The upper half of a turbine stator carries two quarter segments of shaft packing in a groove. When that half is lifted, nothing must let them slide out at the joint; in service they must not creep round with the shaft. Design the stop, one for each side.

From the shaft axis, the groove runs from radius 142 to 151 mm and is 32 mm wide. The segment's head reaches radius 149 mm and ends 4.4 mm above the joint face. Between the groove and x = 173 mm the steel disc is free for a seat and a fixing. Nothing may stand out of the joint face, because the lower half closes on it. A fitter removes the stop on site to renew the packing. Allow 70 N along the groove, in steam at 150 C.

Only 4.4 mm lie between the joint face and the segment's head, so the stop is a flat plate of stock 4 mm sheet. Set 0.2 mm below the joint face, it leaves 0.2 mm to the head.

The plate is 14 mm wide, with a round outer end about its screw at x = 162 mm. From there a tongue reaches 18 mm inward, to x = 144 mm, so it covers 5 mm of the head. The packing pushes the tongue away from its seat, so only the screw holds it, 18 mm from the tip. Beside the 9 mm sink, 5 mm of the width is left. Even with the load at the tip, bending there is at most 70 × 18 / (5 × 4² / 6) ≈ 95 MPa, and 304 yields at about 140 MPa at 150 C. The plate pries on its round end, 7 mm beyond the screw, and so pulls the screw with 70 × 25 / 7 = 250 N, which is little for an M4.

One countersunk M4 screw holds it, with its head flush in a 9 mm sink. Undoing that screw frees the packing. The seat in the disc keeps the plate from turning.

Stainless 304 does not rust into its seat. The outline is laser-cut, then the hole is drilled and countersunk.

The part in FreeCAD (millimetres):

```python
"""Stop plate.

The origin is on the screw's axis, in the face that lies on the seat.
x points away from the shaft, z out of the joint face (down, as fitted).
"""

import FreeCAD as App
import Part
from FreeCAD import Vector

STOP_REACH = 18
STOP_W = 14
STOP_T = 4
STOP_HOLE_D = 4.5
STOP_SINK_D = 9


def stop_outline():
    r = STOP_W / 2
    sides = Part.makePolygon([
        Vector(0, r, 0),
        Vector(-STOP_REACH, r, 0),
        Vector(-STOP_REACH, -r, 0),
        Vector(0, -r, 0),
    ])
    nose = Part.Arc(Vector(0, -r, 0), Vector(r, 0, 0), Vector(0, r, 0)).toShape()
    return Part.Face(Part.Wire(sides.Edges + [nose]))


plate = stop_outline().extrude(Vector(0, 0, STOP_T))

# 90 degree countersink: as deep as the radius grows
sink_depth = (STOP_SINK_D - STOP_HOLE_D) / 2
hole = Part.makeCylinder(STOP_HOLE_D / 2, STOP_T + 2, Vector(0, 0, -1))
sink = Part.makeCone(STOP_HOLE_D / 2, STOP_SINK_D / 2, sink_depth,
                     Vector(0, 0, STOP_T - sink_depth))
plate = plate.cut(hole).cut(sink)

result = plate
Part.show(result)
```
